- Crank inside the gas housing of a circuit breaker pole. It turns with the pole shaft and lifts an upright insulating rod by 128 mm.
- Datum: shaft axis, with angles from the horizontal. The lever swings from -15° (open) to +65° (closed).
- The shaft has a hexagon 36 mm across flats and 20 mm long, between a shoulder and a washer. In the open position one of its corners points at -15°.
- The rod's pin is 16 mm in diameter, 110 mm from the axis, in a pressed-in bush 18 mm outside and 20 mm long. The rod's fork is 22 mm wide inside.
- The housing is bored to 190 mm about an axis 50 mm from the shaft's, toward the rod, so its wall comes within 45 mm of the shaft axis. At the top the bore opens into a neck 136 mm wide, in which the rod and the lever's eye rise. The neck's near side stands 4 mm from the shaft axis, toward the rod.
- Torque: up to 900 N m (estimate). At 65° the rod acts on a 45 mm arm, so the pin sees 20 kN.
- Dry SF6; 10,000 operations.
- 900 a year.

900 N m has to pass from a shaft to a pin in a space only 20 mm thick. I cut the lever from 20 mm plate of 42CrMo4, bought already tempered, so nothing distorts afterwards. The hexagon is then broached and the eye reamed to 18 mm for the bush.

A hexagon carries the torque on six flats and needs no key. One corner points at the eye, which sets the lever's angle on the shaft.

The hub has a 35 mm radius. That leaves about 14 mm of steel outside the hexagon's corners, and 10 mm to the housing wall. From there the sides run straight to a 20 mm radius around the eye.

- **Bending:** 900 N m is 8.2 kN across the 110 mm arm. Beside the hexagon this gives about 50 MPa.
- **Eye:** 20 kN on 2 x 11 x 20 mm is 45 MPa.

The plate's thickness leaves 1 mm on each side in the rod's fork.

CAD program (OpenSCAD, mm):

```openscad
// Inner lever.

$fn = 96;
eps = 0.01;

RUN = 0.06;
HEX_ROOT = 1;
CRANK_R = 110;
LEVER_T = 20;
INNER_HEX = 36;
PIN_D = 16;

// The outline of a lever: two circles [x, y, r], joined by their tangents.
module lobes(a, b) {
    hull()
        for (c = [a, b])
            translate([c[0], c[1]])
                circle(r = c[2]);
}

module bore(d, length) {
    translate([0, 0, -eps])
        cylinder(d = d, h = length + 2 * eps);
}

module hex_hole(flats, t = LEVER_T) {
    translate([0, 0, -eps])
        linear_extrude(t + 2 * eps)
            offset(r = HEX_ROOT)
                offset(delta = -HEX_ROOT)
                    circle(d = (flats + RUN) / cos(30), $fn = 6);
}

difference() {
    linear_extrude(LEVER_T)
        lobes([0, 0, 35], [CRANK_R, 0, 20]);
    hex_hole(INNER_HEX);
    translate([CRANK_R, 0, 0])
        bore(PIN_D + 2, LEVER_T);
}
```
